A 250 kg power pack slides sideways into a tow tractor's bay and is then bolted against the bay's front bulkhead. This part guides the pack's front wall on the way in and gives it a firm seat.

Datum: the bulkhead's rear face, on the tractor's centreline, at the height of the two lock bolts.
- The seated pack's front wall stands 7.9 mm behind the bulkhead and reaches 385 mm to each side.
- The side window lets the pack enter up to 3 mm too far forward.
- The bay is 764.6 mm wide inside.
- Two M12 bolts pass through the bulkhead at ±285 mm into the pack. Its bulkhead holes are 16 mm, to allow for the pack's position.
- Each bolt may clamp with 30 kN.
- Indoor use; 100 a year.

The seat has to fill a 7.9 mm gap along almost the whole pack, so a length of 50 × 7.94 mm S235 flat bar does it with two saw cuts and two holes. It is welded to the bulkhead.

The ends are sawn at 30° to the long face. A pack that enters 3 mm too far forward meets a slope instead of a square end, and is pushed back into line. The bar's long face is 763.8 mm, which just fits the 764.6 mm bay, and its seat face is 736 mm.

The holes repeat the bulkhead's 16 mm, so the bolts keep their play. Around each hole the bar backs the pack's wall directly. If 30 kN spreads over a 37 mm circle less the hole, the pressure is 30,000 / 874 = 34 MPa, which mild steel carries easily.

The model, in CadQuery:

```python
"""Pack guide. The pack slides in along it, and is drawn against it.

Drawn on the tractor's axes: x forward, y to the left, z up from the floor. The brief's datum lies at (880, 0, 440).
"""

import math
import cadquery as cq

T8 = 7.94
SIDES = (-1, 1)  # right, left

BULKHEAD_X = 880
PACK_LOCK = (285, 440)
PACK_LOCK_HOLE = 16
RAMP = 30
PACK_GUIDE_HALF = 375
PACK_GUIDE_H = 50

ramp = T8 / 2 / math.tan(math.radians(RAMP))

part = (
    cq.Workplane("XY", origin=(0, 0, PACK_LOCK[1] - PACK_GUIDE_H / 2))
    .polyline([
        (BULKHEAD_X - T8, PACK_GUIDE_HALF - ramp),
        (BULKHEAD_X, PACK_GUIDE_HALF + ramp),
        (BULKHEAD_X, -PACK_GUIDE_HALF - ramp),
        (BULKHEAD_X - T8, -PACK_GUIDE_HALF + ramp),
    ])
    .close()
    .extrude(PACK_GUIDE_H)
)

holes = (
    cq.Workplane("YZ", origin=(BULKHEAD_X - T8, 0, 0))
    .pushPoints([(s * PACK_LOCK[0], PACK_LOCK[1]) for s in SIDES])
    .circle(PACK_LOCK_HOLE / 2)
    .extrude(T8)
)

result = part.cut(holes)
```
